- Two equal aluminium hinge halves lap over each other on a scanner's folding frame. This part is their pivot, and takes the pull of the lever that clamps them.
- Datum: the outer face of the first half. Each half is 11.75 mm thick with a 9 mm reamed bore; a 0.5 mm disc lies between them, so the far face is at 24 mm.
- It must be fast in the first half, and the second half turns on it through 100°.
- The lever has an M6 stud, 20 mm long, and pulls through a 1.6 mm washer on the far face with up to 2.5 kN.
- Up to 3 mm may stand out at the datum face.
- Outdoors, wet. 200 a year.

Pivot and nut share one axis, so a single turned piece does both. I use 303 stainless: it is easy to thread and does not rust in couplant.

The first 11.75 mm is knurled to 9.06 mm over the crests and pressed into its half, so the lever cannot spin it. The rest is 8.95 mm, which leaves 0.05 mm for the second half to turn on.

A flange 22 mm across and 1.5 mm thick spreads the clamping pull over the aluminium. The body reaches 23 mm from the datum, 1 mm short of the far face. If it came flush or stood proud, the washer would land on the nut and the hinge would stay loose.

The M6 thread runs right through, so the stud has 17.4 mm of engagement and cannot bottom. Round the thread the slimmer end has 34.6 mm² left: 2,500 N gives 72 MPa.

The part in FreeCAD (millimetres):

```python
"""Hinge nut. Its knurled seat is pressed into one knuckle; the other turns on its slimmer end."""

import FreeCAD as App
import Part
from FreeCAD import Vector

LEAD_IN = 0.3  # chamfer on bores, pins and spigots
PRESS = 0.06
RUN = 0.05  # a running shaft is so much smaller than its bore
KNUCKLE_HALF = 12
HINGE_BORE = 9
DISC_T = 0.5
NUT_FLANGE, NUT_T, NUT_L = 22, 1.5, 23


def stepped(start, *steps):
    """A turned piece: (diameter, length) after (diameter, length) from z = start upward."""
    cylinders, z = [], start
    for d, length in steps:
        cylinders.append(Part.makeCylinder(d / 2, length, Vector(0, 0, z)))
        z += length
    return cylinders[0].multiFuse(cylinders[1:]).removeSplitter()


def rim(shape, d, z):
    """The round edge of that diameter at that height."""
    return [e for e in shape.Edges if isinstance(e.Curve, Part.Circle) and abs(2 * e.Curve.Radius - d) < 1e-3 and abs(e.Curve.Center.z - z) < 1e-3]


seat = KNUCKLE_HALF - DISC_T / 2
nut = stepped(-NUT_T, (NUT_FLANGE, NUT_T), (HINGE_BORE + PRESS, seat), (HINGE_BORE - RUN, NUT_L - seat))
nut = nut.makeChamfer(LEAD_IN, rim(nut, NUT_FLANGE, -NUT_T) + rim(nut, HINGE_BORE - RUN, NUT_L))
nut = nut.cut(Part.makeCylinder(3, NUT_T + NUT_L + 2, Vector(0, 0, -NUT_T - 1)))  # M6

result = nut
Part.show(result)
```
